An arm carries a mixing head over moulds. The beam is fixed at its inner end and guides a carriage along its front face. u is measured from the inner end, in mm.

- Foot: bears underneath from u 10 to 310; M10 screws at u 40, 120 and 280, ±18 from the axis; 10 mm dowels at u 25 and 295.
- Two parallel size 30 rails, 28 wide, 90 apart, from u 335 to 1,315, with M8 screws every 80. Stops: two M8, 17 apart, 12 beyond each rail end.
- On top: two M6 holes at u 50 and two M5 at u 132, each pair 30 apart across.
- Load: 900 N, centred at u 1,490 and 160 in front of the axis, entering through a carriage centred at u 1,160.
- The carriage may sink 0.5 by the beam's bending.
- The beam itself travels, so mass counts. 40 a year.

The load bends and twists the beam, so it is a closed box: 84 mm deep, 150 mm high and 1,340 mm long. Extruded 6063-T6 gives that section in one piece at about 20 kg; a solid bar would weigh 46 kg.

Front and bottom walls are 16 mm thick for the rail and foot threads; the others are 10 mm. I is 14.3 x 10⁶ mm⁴. Beyond the foot, 900 N at an 850 mm lever plus its 330 mm offset sink the carriage by 0.19 + 0.11 = 0.3 mm. Stress at the foot is about 6 N/mm².

An extruded face isn't true enough for rails. Both seats are milled 2 mm deep in one set-up, each with an edge that the rail is pushed against. Threads and reamed dowel holes follow in a jig, then anodising. The ends stay open.

The part in FreeCAD (millimetres):

```python
"""Beam. An open tube; its origin lies in the middle of its inner end."""

import FreeCAD as App
import Part
from FreeCAD import Vector

UP = Vector(0, 0, 1)
DOWN = Vector(0, 0, -1)
RIGHT = Vector(1, 0, 0)
FRONT = Vector(0, -1, 0)
BOTH = (-1, 1)
LEAD_IN = 0.5
SLIP = 0.02
SEAT, SEAT_R = 2, 6.5  # milled guide seats: depth, which is the datum edge's height, and corner radius
WIDTH = 1500
SIDE = WIDTH / 2
TUBE = 60
POST_X, INNER_X = SIDE - TUBE / 2, 480
RAIL_W, RAIL_PITCH = 28, 80
RAIL_STOP_L, RAIL_STOP_SCREWS = 24, 17  # a stop's length; distance between its two screws
BED_X = (POST_X + INNER_X) / 2
CHAIN_HOLES = 30
BEAM_X = (440, 1780)
BEAM_D, BEAM_H = 84, 150
BEAM_WALLS = (16, 10, 16, 10)  # front, rear, bottom, top; thicker for the rail and foot threads
BEAM_SCREWS = [(x, s * 18) for x in (-120, -40, 120) for s in BOTH]
BEAM_DOWELS = 270
Y_RAIL_X, Y_RAIL_L, Y_RAIL_GAP = 1265, 980, 90
Y_CHAIN_X = 560
SUPPORT_X = 490
SUPPORT_HOLES = 30


def slab(size, r, corner, way):
    """A box whose edges along way are round."""
    box = Part.makeBox(*size, corner)
    edges = [e for e in box.Edges if abs(e.Curve.Direction.dot(way)) > 0.9]
    return box.makeFillet(r, edges)


def tapped(points, way, d, depth):
    """Threads right through a wall whose outside faces way."""
    return [Part.makeCylinder(d / 2, depth, point, way * -1) for point in points]


def reamed(points, way, d, depth):
    """Dowel holes with their lead-ins."""
    holes = []
    for point in points:
        holes.append(Part.makeCone(d / 2 + LEAD_IN, d / 2, LEAD_IN, point, way * -1))
        holes.append(Part.makeCylinder(d / 2, depth - LEAD_IN, point - way * LEAD_IN, way * -1))
    return holes


def guide_seat(x, y, z, length, width):
    """A milled seat along x; what lies in it is pushed against the datum edge at -z."""
    size = (length + 2 * SEAT_R, SEAT, width + 1)
    return slab(size, SEAT_R, Vector(x - size[0] / 2, y, z - width / 2), FRONT)


def rail_holes(pitch, length):
    count = int(length // pitch) + 1
    return [pitch * (k - (count - 1) / 2) for k in range(count)]


length = BEAM_X[1] - BEAM_X[0]
y, z = BEAM_D / 2, BEAM_H / 2
front, rear, bottom, top = BEAM_WALLS

beam = slab((length, BEAM_D, BEAM_H), 3, Vector(0, -y, -z), RIGHT)
beam = beam.cut(slab((length, BEAM_D - front - rear, BEAM_H - bottom - top), 2, Vector(0, front - y, bottom - z), RIGHT))

# The seats of the rails, with the threads for each rail and its two stops
rail_x = Y_RAIL_X - BEAM_X[0]
stop_x = (Y_RAIL_L + RAIL_STOP_L) / 2
for s in BOTH:
    rail_z = s * Y_RAIL_GAP / 2
    beam = beam.cut(guide_seat(rail_x, -y, rail_z, Y_RAIL_L, RAIL_W))
    points = [Vector(rail_x + x, -y, rail_z) for x in rail_holes(RAIL_PITCH, Y_RAIL_L)]
    points += [Vector(rail_x + end * stop_x, -y, rail_z + side * RAIL_STOP_SCREWS / 2) for end in BOTH for side in BOTH]
    beam = beam.cut(tapped(points, FRONT, 8, front))

bed_x = BED_X - BEAM_X[0]
support_x = SUPPORT_X - BEAM_X[0]
chain_x = Y_CHAIN_X + 12 - BEAM_X[0]
holes = tapped([Vector(bed_x + u, v, -z) for u, v in BEAM_SCREWS], DOWN, 10, bottom)
holes += reamed([Vector(bed_x + s * BEAM_DOWELS / 2, 0, -z) for s in BOTH], DOWN, 10 + SLIP, bottom)
holes += tapped([Vector(support_x, s * SUPPORT_HOLES / 2, z) for s in BOTH], UP, 6, top)
holes += tapped([Vector(chain_x, s * CHAIN_HOLES / 2, z) for s in BOTH], UP, 5, top)

result = beam.cut(holes)
Part.show(result)
```
